The two halves of a pool robot's brush meet in the middle and need a common bearing point there. The part must be as thin as it can, since nothing is brushed where it stands.

Datum: brush axis at the robot's middle plane. A stainless steel pin, 6 mm across and 28 mm long, with raised grooves on its middle third, sits in your part; the halves' acetal plugs turn on its two ends, and their faces stand 4.5 mm either side of the middle. Further out, rubber fins start at 2.3 mm either side, between radii of 21 and 41 mm.

A hood curves over the brush at 43 mm radius. Over the axis its wall lies from 43.5 to 46 mm up. A slot goes through it there, 3.3 mm wide, from 6 mm ahead of the axis to 8 mm behind. The belly's underside begins 43 mm behind the axis, 22.9 mm below it, with pilots for 3.5 mm screws 54.6 mm behind and 10 mm to each side.

Allow 10 N in any direction at the pin, under water. One per robot, 30,000 a year.

A 3 mm plate in the middle plane clears the fins by 0.8 mm on each side. It follows the hood's curve down from the slot to the belly, so it's deep where it carries the pin.

At the pin the plate swells to a hub 8.4 mm long, which gives the pressed pin a firm seat and leaves 0.3 mm to each plug. Hub and plugs may touch, so I choose acetal, which slides without grease. The plugs are acetal too, and it wears faster on itself than on steel, but under water, at 110 rpm and with 10 N at most, that will do.

A foot 31 mm wide lies under the belly and takes both screws. If it stood alone, a downward 10 N at 54.6 mm would bend it across the screw holes with about 550 N mm, or 23 MPa in its 2.5 mm thickness, which acetal carries.

Sideways, a thin plate held only at its foot would swing into the fins. A tongue on its top edge therefore stands in the hood's slot.

The tongue also holds the pin up. A downward 10 N bends the foot between the plate's rear edge, 42.4 mm behind the axis, and the screws. With 2700 MPa and 40.4 mm⁴ the pin of a free plate sinks by 10 x (54.6³ - 42.4³) / (3 x 2700 x 40.4), about 2.6 mm. A tongue that ends 2 mm ahead of the axis has 4 mm free before it, so it doesn't prevent that, and it leaves the slot, where it's only 2 mm deep. Mine therefore reaches 5.5 mm ahead of the axis, and the slot's front end stops it after 0.5 mm. It's stopped 68 mm above the foot, and the pin lies 48.5 mm ahead of the middle of the stretch that bends, so the pin sinks by only 0.5 x 48.5 / 68, about 0.4 mm. The tongue stays 1.6 mm deep in the slot.

It's injection moulded, parted in the middle plane; a slide cores the screw holes.

The model, in CadQuery:

```python
"""Centre support. The origin isn't the brief's datum: the brush axis lies along x at y = -172.1, z = 39.9.
x = 0 is the robot's middle plane, -y points ahead and z up."""

import math
import cadquery as cq

WALL = 2.5
FINE_DRAFT = 0.6  # on ribs, bosses and bores
LEAD_IN = 0.6  # chamfer at the mouth of a bore


def polar(radius, degrees):
    return radius * math.cos(math.radians(degrees)), radius * math.sin(math.radians(degrees))


AXLE_Y, AXLE_Z = 145, 70
MODULE = 1.5
PINION_TEETH = 18
BRIDGE_TEETH = 36
GEAR_CENTRES = MODULE * (PINION_TEETH + BRIDGE_TEETH) / 2
BRUSH_ANGLE = 228
BRUSH_AT = (polar(GEAR_CENTRES, BRUSH_ANGLE)[0] - AXLE_Y, polar(GEAR_CENTRES, BRUSH_ANGLE)[1] + AXLE_Z)
BRUSH_PIN_D = 6
SUPPORT_T, SUPPORT_HUB, SUPPORT_SCREW = 3, 4.2, (10, -117.5)
FLOOR_Z = 17
BAY_R = 43
MEDIUM = (3.5, 2.7, 3.9, 7, 6.6, 2.9)


def slope(degrees):
    return math.tan(math.radians(degrees))


def post(base, direction, diameter, length, draft=FINE_DRAFT):
    """A boss or a core pin: it has that diameter at its end, and widens toward its base."""
    return cq.Solid.makeCone(
        diameter / 2 + length * slope(draft), diameter / 2, length, cq.Vector(*base), cq.Vector(*direction)
    )


y, z = BRUSH_AT
back, top, foot = y + BAY_R - 0.6, z + BAY_R + WALL, FLOOR_Z - WALL
plate = [(y - 13, z - 12), (y + 14, z - 12), (back - 10, foot), (back, foot),
         (back - 0.4, z + BAY_R - 0.4), (y - 2, z + BAY_R - 0.4), (y - 10, z + 30)]
support = cq.Workplane("YZ", origin=(-SUPPORT_T / 2, 0, 0)).polyline(plate).close().extrude(SUPPORT_T)
for corner, radius in ((0, 12), (1, 20), (4, BAY_R - 0.5), (6, 20)):
    support = support.edges(cq.selectors.NearestToPointSelector((0, *plate[corner]))).fillet(radius)

# tongue in the hood's slot, whose front end keeps the pin from sinking
tongue = (
    cq.Workplane("YZ", origin=(-SUPPORT_T / 2, y + 1, (z + 30 + top) / 2))
    .rect(13, top - z - 30)
    .extrude(SUPPORT_T)
    .edges("|X")
    .fillet(1)
)
support = support.union(tongue)

for side in (-1, 1):
    support = support.union(cq.Workplane(obj=post((0, y, z), (side, 0, 0), BRUSH_PIN_D + 6, SUPPORT_HUB)))

# foot
half = SUPPORT_SCREW[0] + 5.5
front, rear = back - 6, SUPPORT_SCREW[1] + 5
length, height = rear - front, FLOOR_Z - foot + 0.1
shrink = 2 * half * slope(FINE_DRAFT)
base = (
    cq.Workplane("YZ", origin=(-half, (front + rear) / 2, (foot - 0.1 + FLOOR_Z) / 2))
    .rect(length - shrink, height - shrink)
    .workplane(offset=half)
    .rect(length, height)
    .workplane(offset=half)
    .rect(length - shrink, height - shrink)
    .loft(ruled=True)
)
support = support.union(base)

screws = [(side * SUPPORT_SCREW[0], SUPPORT_SCREW[1]) for side in (-1, 1)]
support = support.union(
    cq.Workplane("XY", origin=(0, 0, FLOOR_Z - 1)).pushPoints(screws).circle(MEDIUM[3] / 2).extrude(1)
)

# bore for the brush pin, with a lead-in at both mouths
bore = BRUSH_PIN_D - 0.02
support = support.cut(cq.Workplane("YZ", origin=(-6, y, z)).circle(bore / 2).extrude(12))
support = (
    support.edges("%CIRCLE")
    .edges(cq.selectors.BoxSelector((-5, y - 4, z - 4), (5, y + 4, z + 4), boundingbox=True))
    .chamfer(LEAD_IN + (BRUSH_PIN_D - bore) / 2)
)

for at in screws:
    support = support.cut(cq.Workplane(obj=post((*at, foot - 1), (0, 0, 1), MEDIUM[2], WALL + 2)))

result = support
```
